Small servo motors in a robot arm drive toothed belts of fixed length. Each motor needs a mount that lets it slide to tighten its belt and then holds it square.

Requirements, measured from the motor's axis, with x along the slide:
- Motor: flange 60 mm square and 7 mm thick, pilot 50 mm, about 4 mm long, four 5.5 mm holes on a 70 mm circle at 45°.
- Casting: a flat face with two M4 threads at (-22, -41) and (22, 41), seen from the pulley. A single motor has the plate between itself and the casting, and the threads are reached from the motor's side. A pair of motors hangs through a window in the casting, 138 x 68 mm, and the threads are reached from the pulley's side.
- Slide: 3 mm each way.
- The pilot must not reach the casting.
- Belt pull: 50 N at peak torque; allow 150 N with pretension.
- Two motors may sit side by side, 69 mm apart along x. The wall of their belt room stands at x = -35.7 and y = 50 from the axis of the motor on the -x side, with a corner radius of 12 mm.
- 300 a year.

The mount is a flat plate that carries the motor on the casting, 62 x 98 x 6 mm, in 6061-T6. The laser cuts the outline and the slots. The pilot bore and the screw holes are made in one set-up on the mill, so that the motor sits true to its screws.

Thickness follows from the motor: 6 mm swallows the 4 mm pilot and gives the M5 threads full use of a 12 mm screw, 5 mm past the flange.

Two slots, 4.5 mm wide with 6 mm between end centres, give the ±3 mm of slide. They lie beyond the motor's flange, so a key reaches their screws with the motor in place. Two M4 screws clamp with kilonewtons, so friction holds 150 N easily. Slid 3 mm toward each other, two neighbouring plates need 6 mm between them at mid-slide. At 64 mm wide they would have 5 mm and clash by 1 mm; at 62 mm they have 7 mm, which leaves 1 mm. The outer plate must also clear the corner of the belt room. A 64 mm plate with 8 mm corners would meet it after 2.3 mm of slide, and run 0.5 mm into it at 3 mm. At 62 mm wide, 8 mm corners would leave only 0.2 mm, so they are rounded to 10 mm, which leaves 0.9 mm.

A single motor's plate also covers the hole in the casting that the pulley goes in through, 57 mm wide. At the end of its slide, a 62 mm plate reaches only 28 mm past the hole's middle on one side, and would leave a slit of 0.5 mm into the belt room. The casting's designer is asked for a 55 mm hole, which stays covered by 0.5 mm and still passes the 50 mm pulley.

The model, in CadQuery:

```python
"""Motor plate. The motor sits on the face z = 0, with its axis on z and its shaft toward +z."""

import cadquery as cq

LEAD_IN = 0.5
MOTOR_PILOT, MOTOR_PCD, MOTOR_M = 50, 70, 5
MOTOR_PLATE_T = 6
BELT_SHIFT = 3  # each motor slides so far each way
CLEAR = {3: 3.4, 4: 4.5, 5: 5.5, 6: 6.6, 8: 9, 10: 11, 12: 13.5, 16: 17.5}  # ISO 273, medium

MOTOR_PLATE_SCREWS = [(-22, -41), (22, 41)]


def make_motor_plate():
    # clears its neighbour and the belt room's corner at the end of the slide
    plate = (
        cq.Workplane("XY")
        .box(62, 98, MOTOR_PLATE_T, centered=(True, True, False))
        .edges("|Z")
        .fillet(10)
    )

    # motor's pilot, with its lead-in
    plate = (
        plate.faces(">Z")
        .workplane()
        .hole(MOTOR_PILOT)
        .faces("<Z")
        .edges(cq.selectors.RadiusNthSelector(-1))
        .chamfer(LEAD_IN)
    )

    plate = plate.faces(">Z").workplane().polarArray(MOTOR_PCD / 2, 45, 360, 4).hole(MOTOR_M)

    # each motor slides by itself to tighten its belt
    return (
        plate.faces(">Z")
        .workplane()
        .pushPoints(MOTOR_PLATE_SCREWS)
        .slot2D(2 * BELT_SHIFT + CLEAR[4], CLEAR[4])
        .cutThruAll()
    )


result = make_motor_plate()
```
